A hand-held controller runs on three AA cells in series. At each end of the chain, one contact takes the current (about 40 mA) from a cell to the circuit board above.

Measure heights from the contact's lower edge, at the battery door, and depths from the back of its slot.

- Slot in the plastic end wall: 10.2 mm wide, 0.4 mm deep, 14.7 mm high, open at the door. Lips cover its edges, leaving 7.6 mm open. A roof 1.5 mm thick closes its top; an opening in it, 2.4 mm wide and 1 mm deep from the slot's back, leads from the slot's middle to the board.
- Cell axis at height 7.3 mm. The end of a 50.3 mm cell is at depth 1.85 mm; cells run from 49.2 to 50.5 mm. The plus pip is 5.1 mm across.
- At least 1 N on the shortest cell.
- Board: 2 mm plated hole straight above the slot's middle, top face at height 19.3 mm, soldered from above.
- It must stay put while cells are changed.
- 200,000 a year.

One stamping does three jobs here: spring, conductor and solder terminal. I choose 0.3 mm spring steel, nickel plated for the contact and the solder.

The plate is 10 mm wide and slides into the slot from the door. A barb on each edge stands out 0.35 mm and bites into the plastic, so the plate doesn't follow a cell out.

The leaf is cut from the plate itself. It is 5.4 mm wide, passes between the slot's lips, and bends up at 1.5 mm radius near the door edge. With a 50.3 mm cell in place it leans about 12.5°, and its tip touches 2.3 mm above the cell's axis, still on the pip. The program draws it in that pressed state. It must be formed to stand 6.8° further out when free, at about 19.3°: its tip is then at depth 2.7 mm, and a 49.2 mm cell, whose end is at 2.4 mm, still pushes it back 0.3 mm. I estimate 1 N on the shortest cell and up to 4 N on the longest; samples must confirm it.

The lug continues the plate upward, 1.8 mm wide. It ends 1.5 mm above the board, enough to solder, and its tapered tip finds the hole.

The part in build123d (millimetres):

```python
"""Single contact, lying flat: y is the height from its lower edge, z the depth from the slot's back. The leaf is drawn as a 50.3 mm cell holds it, not free."""

import math
from build123d import *

PAD_BOARD_TOP = -7.3
AA_L = 50.3
AA_PITCH = 14.7
BOX_ROOF = -12
DOOR_Z = -26.7
CONTACT_X, CONTACT_T, CONTACT_W, LEAF_W, LEAF_L, LEAF_ROOT, LEAF_GAP, LEAF_BEND_R = 27, 0.3, 10, 5.4, 7, 2.4, 0.8, 1.5
BARB_Y, BARB_L, BARB_H = 10.6, 2, 0.35
CONTACT_H = BOX_ROOF - DOOR_Z - 0.1
LEAF_RELIEF = 0.4
LUG_W = 1.8
LUG_LEAD = 0.5
LUG_L = PAD_BOARD_TOP + 1.5 - BOX_ROOF  # the lug passes the box's roof and the board, and is soldered from above


def contact_width(cells):
    return CONTACT_W + (cells - 1) * AA_PITCH


def leaf_angle():
    """How far a contact's leaf stands out to reach the cell."""
    reach = CONTACT_X - CONTACT_T - AA_L / 2
    return min((k / 10 for k in range(300)), key=lambda a: abs(LEAF_BEND_R * (1 - math.cos(math.radians(a))) + LEAF_L * math.sin(math.radians(a)) - reach))


def leaf_allowance():
    return math.radians(leaf_angle()) * (LEAF_BEND_R + CONTACT_T / 2)


def leaf_places(cells):
    return [(k - (cells - 1) / 2) * AA_PITCH for k in range(cells)]


def lug_outline():
    """A single contact's lug; its tip is tapered, to find the hole in the board."""
    half = [(LUG_W / 2, CONTACT_H), (LUG_W / 2, CONTACT_H + LUG_L - 2 * LUG_LEAD), (LUG_W / 2 - LUG_LEAD, CONTACT_H + LUG_L)]
    return [*half, *((-x, y) for x, y in half[::-1])]


cells = 1

angle, root = leaf_angle(), LEAF_ROOT
leaves = leaf_places(cells)
flat = leaf_allowance() + LEAF_L
with BuildPart() as part:
    with BuildSketch() as plate:
        Rectangle(contact_width(cells), CONTACT_H, align=(Align.CENTER, Align.MIN))
        if cells == 1:
            Polygon(*lug_outline(), align=None)
        # Barbs that bite into the slot
        edge = contact_width(cells) / 2
        Polygon((edge + BARB_H, BARB_Y), (edge, BARB_Y + BARB_L), (-edge, BARB_Y + BARB_L), (-edge - BARB_H, BARB_Y), align=None)
        with Locations(*[(x, root - LEAF_RELIEF) for x in leaves]):
            Rectangle(LEAF_W + 2 * LEAF_GAP, flat + LEAF_GAP + LEAF_RELIEF, align=(Align.CENTER, Align.MIN), mode=Mode.SUBTRACT)
        with Locations(*[(x, 0) for x in leaves]):
            Rectangle(LEAF_W, root, align=(Align.CENTER, Align.MIN))
    extrude(plate.sketch, amount=CONTACT_T)
    for x in leaves:
        with BuildSketch(Plane.YZ.offset(x)) as leaf:
            with BuildLine():
                bend = JernArc((root, CONTACT_T / 2), (1, 0), LEAF_BEND_R + CONTACT_T / 2, angle)
                PolarLine(bend @ 1, LEAF_L, angle)
            trace(line_width=CONTACT_T)
        extrude(leaf.sketch, amount=LEAF_W / 2, both=True)

result = part.part
```
